A force-sensing lift handle hangs from a ring sensor, 71.9 mm outside, 27.4 mm bore and 20 mm high, and this housing fixes the sensor to the upright 25.4 mm steel tube that passes through both. Counting down from the sensor's top face, two opposite radial M4 threads lie at 14 mm, and its cable leaves at 8 mm, 42° anticlockwise from one of them as seen from above, through an M12 gland. A recess there in the sensor, 13 mm wide and 5 mm deep, takes the end of the gland's 8 mm thread. A flat bracket 52 mm wide runs down past the housing, 44 mm from the tube's axis and 48° clockwise from that same M4 thread. Just below the sensor, a 70.6 mm ring moves with the hand and mustn't be touched. The hand pulls or pushes along the tube with up to 200 N. The height on the tube is set at assembly. Forty a year, for bare hands indoors.

This is a cup turned from 6061 bar: 84 mm outside, 72 mm bore and 38 mm high. The sensor seats against the roof, held by two screws through 4.5 mm cross holes, and the 6 mm wall gives the gland's thread some length. The skirt runs 4 mm past the sensor and covers the joint to the moving ring, with 0.7 mm of air all round.

The roof is 14 mm thick to hold an M6 set screw that bites on the tube, so the housing can slide to any height first. The screw enters through a 7 mm hole 16 mm deep, which keeps its thread near the tube and its end out of the hand's way. The roof's bore is 25.5 mm, a close fit on the tube. Outer edges are chamfered 1 mm and the outside is powder coated.

The part in FreeCAD (millimetres):

```python
"""Sensor housing. z = 0 is the roof's top; the sensor's top face lies at z = -14."""

import math
import FreeCAD as App
import Part
from FreeCAD import Vector

CLEAR = {3: 3.4, 4: 4.5, 5: 5.5, 6: 6.6, 8: 9, 10: 11}  # clearance holes
LEAD = 0.5  # lead-in chamfer
TUBE_D = 25.4
SENSOR_D = 84
SENSOR_H = 38
SENSOR_ROOF = 14
SENSOR_BORE = 72
SENSOR_SCREW, SENSOR_SCREW_Z, SENSOR_GLAND, SENSOR_GLAND_Z = -62, -28, 160, -22
RIGHT = Vector(1, 0, 0)


def polar(radius, angle, z=0.0):
    return Vector(radius * math.cos(math.radians(angle)), radius * math.sin(math.radians(angle)), z)


def bore(d, depth, point, normal):
    """A hole's cylinder, from a point on a face down into the part."""
    return Part.makeCylinder(d / 2, depth, point, -normal)


def half_section(*points):
    """The (radius, z) outline of a turned piece."""
    corners = [Vector(x, 0, z) for x, z in points]
    return Part.Face(Part.makePolygon(corners + corners[:1]))


r, core = SENSOR_D / 2, (TUBE_D + 0.1) / 2
section = half_section((core, 0), (r - 1, 0), (r, -1), (r, 1 - SENSOR_H), (r - 1, -SENSOR_H), (SENSOR_BORE / 2 + LEAD, -SENSOR_H), (SENSOR_BORE / 2, LEAD - SENSOR_H),
                       (SENSOR_BORE / 2, -SENSOR_ROOF), (core, -SENSOR_ROOF))
housing = section.revolve(Vector(0, 0, 0), Vector(0, 0, 1), 360)
for angle in (SENSOR_SCREW, SENSOR_SCREW + 180):
    housing = housing.cut(bore(CLEAR[4], 10, polar(r, angle, SENSOR_SCREW_Z), polar(1, angle)))
housing = housing.cut(bore(12, 10, polar(r, SENSOR_GLAND, SENSOR_GLAND_Z), polar(1, SENSOR_GLAND)))
set_screw = Vector(r, 0, -SENSOR_ROOF / 2)  # set screw onto the tube
housing = housing.cut(bore(6, r, set_screw, RIGHT))
housing = housing.cut(bore(7, 16, set_screw, RIGHT))

result = housing
Part.show(result)
```
